A vehicle seat has a low sheet-steel back, and its headrest stands well above it. Two equal supports, 120 mm apart, join them. Design one support.

- Datum: the corner between the seat pan's floor and back, measured up the back.
- The pan's back is flat, 1.9 mm mild steel, and ends at about 314 mm.
- The backrest foam covers 84 to 492 mm and is 90 mm thick.
- The headrest foam covers 500 to 650 mm, 250 mm wide and 76 mm thick. It is glued to the supports.
- The foam can be grooved from behind, up to 20 mm deep.
- Load: 200 N backward at the headrest's middle, shared by both supports. The top of the backrest leans on them too.
- Open vehicle, rain and dust.
- 80 supports a year.

Each support is a cantilever: 100 N at 575 mm, held by a pan that ends at 314 mm, gives 26 N m. A round bar of 11.1 mm has a section modulus of 135 mm³, so it sees 194 MPa. S355 leaves room for the backrest's share.

The bar is straight and plain, because the foam follows the pan's slope. Sawing to length is then the whole shaping, and at 80 a year no tool is needed.

It runs from 140 to 620 mm. The lower 174 mm lie along the pan, which gives a long weld and spreads the bending moment over thin sheet. The upper end stops 30 mm below the top of the headrest, so it doesn't stick out above the foam. At 11.1 mm it lies flush in a groove and leaves about 65 mm of foam in front of it.

CAD program (build123d, mm):

```python
"""Headrest rod."""

from build123d import *

REST_ROD = (11.112, 140, 620)


def rod(a, b, d):
    return Solid.make_cylinder(d / 2, (Vector(b) - Vector(a)).length, Plane(a, z_dir=Vector(b) - Vector(a)))


with BuildPart() as bar:
    add(rod((REST_ROD[1], 0, 0), (REST_ROD[2], 0, 0), REST_ROD[0]))

result = bar.part
```
